Turn and carry the drive wheel: that is the job here, at the end of the gear train in a robot vacuum's wheel arm. Heights run along its axis from the motor's mounting plane, negative toward the wheel.

- Driver: acetal pinion, 12 teeth, module 0.6, shift +0.3, 18 mm away, from 6.1 to 11.1 mm; reduction 4:1.
- Bearings: a sintered bush, 8 mm bore, from -2.2 to 5.8 mm, and a plain 5.25 mm hole from 14.9 to 18 mm.
- Wheel hub: a hexagon socket, 6.7 mm across flats, from -2.5 to -9.5 mm, then a 2 mm web with a hole for a 2.9 × 9.5 mm screw. The hub goes on after the axle has passed through the bush.
- Wheel load: 13.5 N at -9.5 mm. Torque 0.15 N m steady, 0.39 N m at most, at 95 rpm.

Make 100,000 a year, two per robot.

One nylon moulding joins gear and axle, so no joint between them has to carry 0.39 N m. PA6 also suits the acetal pinion.

The gear has 48 teeth, 4 mm wide. At the limit they carry 0.39/0.0144 = 27 N.

The journal is 7.85 mm at the gear and tapers slightly toward the wheel for draft. In the 8 mm bush that leaves nylon room to swell with damp. The drive is a hexagon, 6.6 mm across flats; its corners measure 7.6 mm, so it passes through the bush. Torsion there is about 390/56 = 7 MPa.

A 5.15 mm stub on the far side runs in the plain hole, so the axle is held on both sides of the gear against the overhung wheel. The load bends the hexagon, where it leaves the hub, with 13.5 × 7.0 = 95 N mm, about 3 MPa.

A tapered hole through the middle takes the wheel's screw, which bites 7.5 mm, and avoids a thick core that would sink.

The part in FreeCAD (millimetres):

```python
"""Output gear."""

import math
import FreeCAD as App
import Part
from FreeCAD import Vector

DRAFT = 0.6
BIG = (6, 2.4, 3.2)
WHEEL_M, WHEEL_TEETH = 0.6, (12, 48)  # three such stages: 64 to 1
CASE_H = 15.2
LID_T = 1.8
WHEEL_HEX = 6.6


def rod(d, z0, z1, draft=DRAFT):
    """A round rod from z0 to z1; it narrows toward z1, or widens with a negative draft."""
    height = abs(z1 - z0)
    end = d / 2 - height * math.tan(math.radians(draft))
    return Part.makeCone(d / 2, end, height, Vector(0, 0, z0), Vector(0, 0, z1 - z0))


def hexagon(across_flats, z):
    r = across_flats / 2 / math.cos(math.pi / 6)
    points = [Vector(r * math.cos(k * math.pi / 3), r * math.sin(k * math.pi / 3), z) for k in range(6)]
    return Part.makePolygon(points + points[:1])


def gear(module, teeth, z):
    """Involute teeth, 20 degrees, the first on +x. Pinions are shifted out and wheels in."""
    shift, backlash, angle = 0.3 if teeth < 17 else -0.3, 0.07, math.radians(20)
    pitch = module * teeth / 2
    addendum, dedendum = (0.95, 1.3) if teeth < 17 else (1.05, 1.2)
    base = pitch * math.cos(angle)
    tip = pitch + module * (addendum + shift)
    root = pitch - module * (dedendum - shift)

    def involute(a):
        return math.tan(a) - a

    def half(r):
        thickness = (math.pi / 2 + 2 * shift * math.tan(angle) - backlash) / teeth
        return thickness + involute(angle) - involute(math.acos(min(base / r, 1)))

    def at(r, side, k):
        a = k * math.tau / teeth + side * half(r)
        return Vector(r * math.cos(a), r * math.sin(a), z)

    start, edges = max(base, root), []
    middle = (start + tip) / 2
    for k in range(teeth):
        if root < start:
            edges.append(Part.makeLine(at(root, -1, k), at(start, -1, k)))
        edges.append(Part.Arc(at(start, -1, k), at(middle, -1, k), at(tip, -1, k)).toShape())
        edges.append(Part.makeLine(at(tip, -1, k), at(tip, 1, k)))
        edges.append(Part.Arc(at(tip, 1, k), at(middle, 1, k), at(start, 1, k)).toShape())
        if root < start:
            edges.append(Part.makeLine(at(start, 1, k), at(root, 1, k)))
        edges.append(Part.makeLine(at(root, 1, k), at(root, -1, k + 1)))
    return Part.Face(Part.Wire(edges))


def gear_wheel(module, teeth, z0, z1, hub_d):
    """A toothed rim on a thinner web."""
    wheel = gear(module, teeth, z0).extrude(Vector(0, 0, z1 - z0))
    for start, end in ((z0, z0 + 0.7), (z1, z1 - 0.7)):
        web = rod(module * teeth - 6, start, end, 10).cut(rod(hub_d, start, end, -10))
        wheel = wheel.cut(web)
    return wheel


ARM_LEVELS = ((2.6, 5.6), (11.1, 14.6), (6.1, 10.1))  # where the three stages run
HUB_FACE, HEX_END = -2.5, -9.5

low, high = ARM_LEVELS[2]
output = gear_wheel(WHEEL_M, WHEEL_TEETH[1], low, high, 10)
hub = rod(7.85, low, HUB_FACE)
hex_end_flats = WHEEL_HEX - 2 * (HUB_FACE - HEX_END) * math.tan(math.radians(DRAFT))
hex_shaft = Part.makeLoft([hexagon(hex_end_flats, HEX_END), hexagon(WHEEL_HEX, HUB_FACE)], True, True)
top_shaft = rod(5.15, high, CASE_H + LID_T + 0.6)
output = output.fuse(hub).fuse(hex_shaft).fuse(top_shaft).removeSplitter()
output = output.cut(rod(BIG[1], HEX_END, high))
output = output.cut(rod(2.1, CASE_H + 3, high))

result = output
Part.show(result)
```
